- Passes the pull of an M5 bolt through a nylon wing rib, so that a boom can be bolted under the wing again and again.
- Datum: the top of the boom's metal hardpoint, a face 11 across with a 5 mm thread; heights are upwards.
- The rib's bore is 12.2; it can offer a seat at 14.7 for whatever holds it down.
- The wing skin's underside is 17.8 up at its lowest near the bolt; the skin has a 12.4 hole.
- Locking washers, 10.8 outside and 5.4 inside, sit at 19.7 under the bolt's head.
- Bolt preload about 3 kN; a hard touchdown presses the rib with 1.2 kN.
- The nylon should see no more than 10 MPa.
- Damp, −10 to +50 °C. 120 a year.

Nylon creeps, so the preload must run through metal from washer to hardpoint. The bush is therefore 19.7 mm long and meets both. With a 5.5 mm bore, the 10.8 mm washers bear on about 68 mm², so 3 kN gives some 44 MPa. Aluminium 6061-T6 bears that easily, and turned from bar it stays light.

The rib is held down by a flange. At 18 mm across it covers 138 mm² of nylon, which keeps 1.2 kN at 9 MPa. It is 2 mm thick and ends at 16.7, so it lies wholly under the skin with about 1 mm to spare.

Above the flange a 12 mm neck rises 3 mm into the skin's hole. The washers then bite on metal, and the thin skin is never clamped.

CAD program (build123d, mm):

```python
"""Rear bush."""

from functools import cache
from build123d import *

ADD = Mode.ADD
REAR_BOLT = (112, -6, 15.5, 30)
LOCK_WASHER = (10.8, 5.4, 1.8)
BUSH = (12, 5.5)
BUSH_FLANGE, BUSH_NECK = (18, 2), 3  # the flange lies on the boom rib, under the skin; the neck over it reaches through


def polygon(points, radius=0):
    with BuildSketch() as sketch:
        with BuildLine():
            Polyline(*points, close=True)
        make_face()
        if radius:
            fillet(sketch.vertices(), radius)
    return sketch.sketch


def turned(points, mode=ADD):
    """A profile of (radius, z), revolved about z."""
    revolve(Plane.XZ * polygon(points), Axis.Z, mode=mode)


def flange_seat(bolt):
    """The height at which a bush's flange lies on the boom rib, from the wing's chord plane, which is 6 over the hardpoint's top."""
    return bolt[2] - LOCK_WASHER[2] - BUSH_NECK - BUSH_FLANGE[1]


def bush(bolt):
    """The bolt draws it against the boom's hardpoint, and so shuts the wing's rib in between its flange and the boom. Its lower end, on the hardpoint, is z = 0.
    A hard touchdown's 1.2 kN puts 9 MPa under the flange"""
    outside, bore, length = BUSH[0] / 2, BUSH[1] / 2, bolt[2] - bolt[1] - LOCK_WASHER[2]
    rim, under = BUSH_FLANGE[0] / 2, flange_seat(bolt) - bolt[1]
    with BuildPart() as part:
        turned([(bore, 0), (outside, 0), (outside, under), (rim, under), (rim, length - BUSH_NECK), (outside, length - BUSH_NECK),
                (outside, length - 0.5), (outside - 0.5, length), (bore, length)])
    return part.part


@cache
def make_rear_bush():
    return bush(REAR_BOLT)


result = make_rear_bush()
```
